- First link of a SCARA robot, 550 mm between its vertical axes; 300 a year, indoors.
- Datum: the shoulder seat, height 0, facing down. Spigot Ø50; ten M8 and two 6 mm dowels on Ø74, bolted from above.
- The shoulder reducer is Ø148, rises to +5 outside Ø118, and widens to Ø158 below −44.
- Elbow seat at −38, facing up: spigot Ø40; ten M6 and two 6 mm dowels on Ø56, bolted from below. Its reducer is Ø120, and Ø132 above +4. The outer arm's underside is at +25.
- A fixed flange lies at −69. Two end stops on it, 30° each side of the point opposite the centred arm, rise to −48 within a 103 mm radius and must meet it at ±123°.
- An elbow stop block sits 139 mm from the elbow, on two M6.
- Opposite the centred arm, a fixed riser stands 91 mm from the shoulder axis and rises to +6. An origin sensor in it, at −31, reads a 5 mm pin in the hub; one in the outer arm reads an M4 screw on the elbow hub's top, 72 mm from the elbow axis.
- A cap with an O-ring closes each hub, on six M3: Ø96 in the shoulder's top, Ø104 in the elbow's underside.
- Three M10 eyebolts hoist the 58 kg robot.
- Peak loads: 1270 N m tilting at the shoulder, 520 at the elbow; 435 N m turning.

With the elbow at right angles, the elbow's tilting moment twists this link, so it wants a closed box. At 300 a year, a cored sand casting in A356-T6 gives that in one piece.

The beam is 120 mm wide with 10 mm walls and two 8 mm ribs. The mould parts on a ledge: 1° of draft above it, and a keel tapering at 10° below. A Ø30 opening in the top supports the core.

The shoulder hub is a bell over the reducer. Its Ø150 bore clears the Ø148 body by 1 mm and leaves a wall of about 10 in a Ø170 hub. The roof is 17 thick over the reducer's rim, with a 4 mm root radius round the seat, because the whole tilting moment bends it. The estimated 130 MPa, of 165, must be tested.

Under the neck the metal is milled away to 1 mm above the end stops; the lug left behind meets their pads. Both seats are milled, with webs 12 and 14 thick.

The part in CadQuery (millimetres):

```python
"""Inner arm, with z = 0 on the mould's ledge, 37 below the shoulder seat. The shoulder axis is at x = y = 0 and the arm points to -x."""

import math
import cadquery as cq


def sin(angle):
    return math.sin(math.radians(angle))


def cos(angle):
    return math.cos(math.radians(angle))


def tan(angle):
    return math.tan(math.radians(angle))


def polar(radius, angle, x=0):
    return x + radius * cos(angle), radius * sin(angle)


def bolt_circle(diameter, count, start=0, x=0):
    return [polar(diameter / 2, start + 360 * k / count, x) for k in range(count)]


def both_sides(xs, y):
    return [(x, side * y) for x in xs for side in (-1, 1)]


INNER_ARM = 550
J1_STOP = 123
J2_STOP = 148
PITCH = {3: 0.5, 4: 0.7, 6: 1, 10: 1.5}
CLEARANCE = {6: 6.6, 8: 9}
LEAD_IN = 0.5
DOWEL = 6
TIGHT = 0.02
DRAFT = 1


class CROSSED_90:
    outer = 118


class CLAMP_90:
    t = 10


CLAMP_GAP = 1
CLAMP_CORNER = 2


class J1:
    bearing, clamp = CROSSED_90, CLAMP_90
    body, face, spacer, web = 148, 69, 5, 12
    spigot, out_pcd, bolt = 50, 74, 8


class J2:
    ring, ring_t = 132, 21
    body, face, web = 120, 63, 14
    spigot, out_pcd, bolt = 40, 56, 6


COLUMN_H = 259
FLANGE_T = 23
J1_Z = COLUMN_H + FLANGE_T
J1_SENSOR_Z = 320
J1_TARGET_D = 5
STOP_ANGLE = 30
STOP_L = 40
STOP_W = 18
STOP_CORNER = 3
STOP_TAP = 14


class SHOULDER_PAD:
    t = 4


class ELBOW_PAD:
    t = 4


LEDGE_Z, BEAM_HALF, BEAM_UP, BEAM_DOWN, KEEL_HALF, KEEL_TAPER = 314, 60, 57, 32, 58, 10
SHOULDER_R, SHOULDER_BLEND, SHOULDER_SKIRT, SHOULDER_TOP, SHOULDER_LOW, NECK_LOW, SWEEP_R = 85, 50, 81, 56.5, -6, -10, 106
ELBOW_R, ELBOW_BLEND, ELBOW_SKIRT, ELBOW_TOP, ELBOW_LOW = 76, 20, 73, 55.5, -31
BEAM_WALL, BEAM_RIBS, RIB_T, RIB_WINDOW, HUB_WINDOW = 10, (-200, -370), 8, (68, 40, 16), (60, 22, 20)  # windows: width, height, z
HUB_GAP, SHOULDER_WELL, ELBOW_WELL, LUG_X = 1.5, 96, 104, -89
SHOULDER_ROOM = J1.body + 2  # the hub's bore; its wall carries the arm's moment
DECK_D, DECK_TOP, DECK_ROOT = 154, 60, 2  # the hub's roof rises into the shoulder cap
SKIRT_BLEND = 20  # from the shoulder's skirt into the keel: a sharp corner would tear in the mould and crack under load
NECK_END, HUB_ROOT = 164, 4  # the neck's end round the reducer's Ø158 ring, and the root radius there and round the arm's seat
KEEL_LOW, KEEL_REACH = -30.5, 118  # the keel is faced where it swings over the fixed flange
PLUG_X = -303
PLUG_HEAD = 36
PLUG_HOLE = 30
PLUG_SEAT = 56
ELBOW_STOP_X = -411
ELBOW_STOP_Z = 54
ELBOW_STOP_BOLTS = (-8, 8)
ELBOW_PAD_Z = 14
LIFT_POINTS, LIFT_THREAD, LIFT_TAP, LIFT_BOSS, LIFT_SEAT = [*both_sides((-440,), 38), (-225, 0)], 10, 19, 26, 55.5  # for three DIN 580 eyebolts round the centre of mass
J2_TARGET_R, J2_TARGET_ANGLE = 72, 40


class SHOULDER_CAP:
    pcd, screw = 146, 3


class ELBOW_CAP:
    d, pcd, screw = 135, 119, 3


CAP_SCREWS = 6
CAP_TAP = 9
FRAME_Z = 376
ARM_HALF = 52.5
RIM = 80


def turned(profile):
    """A solid of revolution from its half section, as (radius, z)."""
    return cq.Workplane("XZ").polyline(profile).close().revolve(360, (0, 0, 0), (0, 1, 0))


def ring(bore, d, z, height):
    return turned([(bore / 2, z), (d / 2, z), (d / 2, z + height), (bore / 2, z + height)])


def at(points, z):
    return cq.Workplane("XY", origin=(0, 0, z)).pushPoints(points)


def under(points, z):
    return cq.Workplane(cq.Plane((0, 0, z), (1, 0, 0), (0, 0, -1))).pushPoints([(x, -y) for x, y in points])


def turned_at(places, profile):
    tool = turned(profile).val()
    return places.eachpoint(lambda place: tool.moved(place), True)


def hole(places, d, depth, above=0):
    return turned_at(places, [(0, above), (d / 2, above), (d / 2, -depth), (0, -depth)])


def seat(places, d, depth):
    return turned_at(places, [(0, 0), (d / 2 + LEAD_IN, 0), (d / 2, -LEAD_IN), (d / 2, -depth), (0, -depth)])


def tapped(places, d, depth, above=0):
    core, deep = (d - PITCH[d]) / 2, depth + 3 * PITCH[d]
    return turned_at(places, [(0, above), (d / 2, above), (d / 2, -depth), (core, -depth), (core, -deep), (0, -deep)])


def output_dowels(joint, x=0):
    return bolt_circle(joint.out_pcd, 2, 90, x)


def output_bolts(joint, x=0):
    """Twelve places, less the two dowels'."""
    return [place for k, place in enumerate(bolt_circle(joint.out_pcd, 12, 90, x)) if k % 6]


def bearing_top(joint):
    return joint.face - joint.spacer


J1_FACE, J2_FACE = J1_Z + J1.face - LEDGE_Z, FRAME_Z - J2.face - LEDGE_Z
J2_RING_LOW, J1_CLAMP_ROOM = FRAME_Z - J2.ring_t - HUB_GAP - LEDGE_Z, J1_Z + bearing_top(J1) + J1.clamp.t + CLAMP_GAP - LEDGE_Z
J1_CLAMP_GROOVE = (J1.bearing.outer - 2 * (HUB_ROOT - CLAMP_GAP), SHOULDER_ROOM)
J1_TARGET_HOLE = SHOULDER_R - J1.body / 2  # through the hub's wall
J1_TARGET, J2_TARGET = (SHOULDER_R, 0, J1_SENSOR_Z - LEDGE_Z), polar(J2_TARGET_R, J2_TARGET_ANGLE, -INNER_ARM)


def corners(x0, x1, half):
    """The plan's corners between two x, up to a half width"""
    return cq.selectors.BoxSelector((x0, -half - 1, -1), (x1, half + 1, 1))


def inner_arm_plan():
    return (
        cq.Sketch()
        .push([(-INNER_ARM / 2, 0)])
        .rect(INNER_ARM, 2 * BEAM_HALF)
        .reset()
        .circle(SHOULDER_R)
        .push([(-INNER_ARM, 0)])
        .circle(ELBOW_R)
        .reset()
        .clean()
        .vertices(corners(-SHOULDER_R, 0, BEAM_HALF))
        .fillet(SHOULDER_BLEND)
        .reset()
        .vertices(corners(-INNER_ARM, ELBOW_R - INNER_ARM, BEAM_HALF))
        .fillet(ELBOW_BLEND)
        .reset()
    )


def skirt_plan():
    return (
        cq.Sketch()
        .push([(-SWEEP_R / 2, 0)])
        .rect(SWEEP_R, 2 * KEEL_HALF)
        .reset()
        .circle(SHOULDER_SKIRT)
        .reset()
        .clean()
        .vertices(corners(-SHOULDER_SKIRT, 0, KEEL_HALF))
        .fillet(SKIRT_BLEND)
        .reset()
    )


def inner_arm_outside():
    """The mould parts on the ledge: the beam rises from it with draft, the keel and the skirts taper below."""
    lean = BEAM_DOWN * tan(KEEL_TAPER)
    beam = cq.Workplane("XY").placeSketch(inner_arm_plan()).extrude(BEAM_UP, taper=DRAFT)
    keel = (
        cq.Workplane("YZ", origin=(-INNER_ARM, 0, 0))
        .polyline([(-KEEL_HALF, 0), (lean - KEEL_HALF, -BEAM_DOWN), (KEEL_HALF - lean, -BEAM_DOWN), (KEEL_HALF, 0)])
        .close()
        .extrude(INNER_ARM - SHOULDER_R / 2)
    )
    room = turned([(0, -BEAM_DOWN), (SHOULDER_SKIRT + 2, -BEAM_DOWN), (SHOULDER_SKIRT - 2, SHOULDER_LOW), (0, SHOULDER_LOW)])
    skirt = (
        cq.Workplane("XY")
        .placeSketch(skirt_plan())
        .extrude(-SHOULDER_LOW, taper=KEEL_TAPER)
        .rotate((0, 0, 0), (1, 0, 0), 180)
    )
    elbow_skirt = turned([(0, -BEAM_DOWN), (ELBOW_SKIRT - lean, -BEAM_DOWN), (ELBOW_SKIRT, 0), (0, 0)]).translate((-INNER_ARM, 0, 0))
    return beam.union(keel).cut(room).union(skirt).union(elbow_skirt)


def inner_arm_inside():
    """The beam's room with two ribs; at its ends it opens into the hubs"""
    half, top, low = BEAM_HALF - BEAM_WALL, BEAM_UP - BEAM_WALL, BEAM_WALL - BEAM_DOWN
    keel = KEEL_HALF - BEAM_WALL + low * tan(KEEL_TAPER)
    inside = (
        cq.Workplane("YZ", origin=(ELBOW_R + 3 - INNER_ARM, 0, 0))
        .polyline([(-keel, low), (keel, low), (half, 5), (half, top), (-half, top), (-half, 5)])
        .close()
        .extrude(INNER_ARM - ELBOW_R - 3 - SHOULDER_R)
        .edges("|X and (>Z or <Z)")
        .fillet(6)
    )
    neck = cq.Workplane("XY").box(SWEEP_R, 2 * BEAM_HALF, BEAM_DOWN, centered=(False, True, False)).translate(
        (-SWEEP_R - BEAM_WALL, 0, NECK_LOW + BEAM_WALL - BEAM_DOWN)
    )
    ribs = at([(x, 0) for x in BEAM_RIBS], 0).box(RIB_T, 2 * BEAM_HALF, 2 * BEAM_UP, combine=False)
    inside = inside.cut(neck).cut(ribs)

    # bosses under the elbow stop and the lifting threads
    boss_h = LIFT_SEAT - LIFT_TAP - 7.5 - top
    inside = inside.cut(at([(ELBOW_STOP_X, 0)], top).slot2D(2 * ELBOW_STOP_BOLTS[1] + STOP_W, STOP_W, 90).extrude(boss_h))
    for x, y in LIFT_POINTS:
        width = LIFT_BOSS - 4
        inside = inside.cut(at([(x, 1.2 * y)], top).slot2D(0.4 * abs(y) + 1 + width, width, 90).extrude(boss_h))

    hub_window = (
        cq.Workplane("YZ", origin=(J2.spigot - INNER_ARM, 0, HUB_WINDOW[2]))
        .slot2D(*HUB_WINDOW[:2])
        .extrude(INNER_ARM - J2.spigot - J1.spigot)
    )
    rib_window = (
        cq.Workplane("YZ", origin=(BEAM_RIBS[1] - RIB_T, 0, RIB_WINDOW[2]))
        .slot2D(*RIB_WINDOW[:2])
        .extrude(BEAM_RIBS[0] - BEAM_RIBS[1] + 2 * RIB_T)
    )
    return inside.union(hub_window).union(rib_window)


def stop_sweep():
    """The room under the neck through which the stops pass. The lug that is left meets their pads face to face."""
    swing, reach = 180 - J1_STOP - STOP_ANGLE, STOP_L / 2 + SHOULDER_PAD.t
    side = lambda x: (-x - reach * sin(swing)) * tan(swing) - reach * cos(swing)
    far = -SWEEP_R - 10
    lug = [(LUG_X, -side(LUG_X)), (LUG_X, side(LUG_X)), (far, side(far)), (far, -side(far))]
    sweep = (
        cq.Sketch()
        .circle(SWEEP_R)
        .polygon([*lug, lug[0]], mode="s")
        .reset()
        .vertices("<X")
        .fillet(STOP_CORNER + 0.2)
        .reset()
    )
    return cq.Workplane("XY", origin=(0, 0, NECK_LOW)).placeSketch(sweep).extrude(-BEAM_DOWN)


STOP_SKEW = 180 - J2_STOP
STOP_FLANK = ARM_HALF - (FRAME_Z + RIM - LEDGE_Z - ELBOW_STOP_Z - ELBOW_PAD_Z) * tan(DRAFT)  # the outer arm's half width at the pads' height
ELBOW_STOP_HALF = ((INNER_ARM + ELBOW_STOP_X) * sin(STOP_SKEW) - STOP_FLANK - ELBOW_PAD.t) / cos(STOP_SKEW)


def elbow_stop_room(play):
    """Its ends are skewed, so that the outer arm's flank meets each pad square."""
    x, skew = STOP_W / 2, STOP_W / 2 * tan(STOP_SKEW)
    return (
        cq.Workplane("XY", origin=(ELBOW_STOP_X, 0, ELBOW_STOP_Z))
        .polyline([(-x, skew - ELBOW_STOP_HALF), (x, -skew - ELBOW_STOP_HALF), (x, ELBOW_STOP_HALF + skew), (-x, ELBOW_STOP_HALF - skew)])
        .close()
        .offset2D(play, "intersection")
        .extrude(BEAM_WALL)
        .edges("|Z")
        .fillet(STOP_CORNER + play)
    )


def clamp_groove():
    """The room of the shoulder reducer's raised rim, round the arm's seat"""
    groove = ring(*J1_CLAMP_GROOVE, J1_FACE, J1_CLAMP_ROOM - J1_FACE)
    for side, corner in ((0, HUB_ROOT), (-1, CLAMP_CORNER)):
        groove = groove.faces(">Z").edges(cq.selectors.RadiusNthSelector(side)).fillet(corner)
    return groove


def neck_room():
    """The room under the shoulder's skirt; the neck runs out into its round corner."""
    return (
        cq.Workplane("XY", origin=(0, 0, SHOULDER_LOW))
        .circle(NECK_END / 2)
        .extrude(-BEAM_DOWN)
        .faces(">Z")
        .edges()
        .fillet(HUB_ROOT)
    )


def deck():
    """The boss on the shoulder's hub, with a round root"""
    r = DECK_D / 2
    return (
        cq.Workplane("XZ")
        .moveTo(0, SHOULDER_TOP - 1)
        .lineTo(r + 2 * DECK_ROOT, SHOULDER_TOP - 1)
        .lineTo(r + 2 * DECK_ROOT, SHOULDER_TOP)
        .lineTo(r + DECK_ROOT, SHOULDER_TOP)
        .tangentArcPoint((r, SHOULDER_TOP + DECK_ROOT), relative=False)
        .lineTo(r, DECK_TOP)
        .lineTo(0, DECK_TOP)
        .close()
        .revolve(360, (0, 0, 0), (0, 1, 0))
    )


shoulder, elbow = [(0, 0)], [(-INNER_ARM, 0)]
arm = (
    inner_arm_outside()
    .cut(inner_arm_inside())
    .cut(stop_sweep())
    .cut(hole(at(shoulder, KEEL_LOW), 2 * KEEL_REACH, BEAM_DOWN))
    .cut(neck_room())
    # the reducer's room and its seat
    .cut(seat(under(shoulder, SHOULDER_LOW), SHOULDER_ROOM, J1_FACE - SHOULDER_LOW))
    .cut(clamp_groove())
    .cut(hole(at(shoulder, SHOULDER_TOP), 2 * SHOULDER_R + 2, 0, above=2))
    .union(deck())
    .cut(seat(at(shoulder, DECK_TOP), SHOULDER_WELL, DECK_TOP - J1_FACE - J1.web))
    .cut(seat(under(shoulder, J1_FACE), J1.spigot, J1.web))
)
arm = (
    arm.cut(hole(at(elbow, ELBOW_TOP), 2 * ELBOW_R + 2, 0, above=3))
    .cut(seat(at(elbow, ELBOW_TOP), J2.ring + 2 * HUB_GAP, ELBOW_TOP - J2_RING_LOW))
    .cut(hole(at(elbow, ELBOW_TOP), J2.body + 2 * HUB_GAP, ELBOW_TOP - J2_FACE))
    .cut(seat(at(elbow, J2_FACE), J2.spigot, J2.web))
    .cut(hole(under(elbow, ELBOW_LOW), ELBOW_CAP.d + 3, 0, above=2))
    .cut(seat(under(elbow, ELBOW_LOW), ELBOW_WELL, J2_FACE - J2.web - ELBOW_LOW))
)
for joint, x, top in ((J1, 0, J1_FACE + J1.web), (J2, -INNER_ARM, J2_FACE)):
    arm = arm.cut(hole(at(output_bolts(joint, x), top), CLEARANCE[joint.bolt], joint.web))
    arm = arm.cut(hole(at(output_dowels(joint, x), top), DOWEL + TIGHT, joint.web))
arm = (
    arm.cut(tapped(at(bolt_circle(SHOULDER_CAP.pcd, CAP_SCREWS, 30), DECK_TOP), SHOULDER_CAP.screw, CAP_TAP))
    .cut(tapped(under(bolt_circle(ELBOW_CAP.pcd, CAP_SCREWS, 30, -INNER_ARM), ELBOW_LOW), ELBOW_CAP.screw, CAP_TAP))
    # the core's print, bored for its plug
    .cut(hole(at([(PLUG_X, 0)], PLUG_SEAT), PLUG_HEAD + 1, 0, above=2))
    .cut(seat(at([(PLUG_X, 0)], PLUG_SEAT), PLUG_HOLE, BEAM_WALL + 1))
    .cut(elbow_stop_room(0.1))
    .cut(tapped(at([(ELBOW_STOP_X, y) for y in ELBOW_STOP_BOLTS], ELBOW_STOP_Z), 6, STOP_TAP + 1))
    .cut(hole(at(LIFT_POINTS, LIFT_SEAT), LIFT_BOSS, 0, above=2))
    .cut(tapped(at(LIFT_POINTS, LIFT_SEAT), LIFT_THREAD, LIFT_TAP))
    .cut(tapped(at([J2_TARGET], ELBOW_TOP), 4, 9.5))
    .cut(hole(cq.Workplane("YZ", origin=J1_TARGET), J1_TARGET_D - TIGHT, J1_TARGET_HOLE))
)

result = arm
```
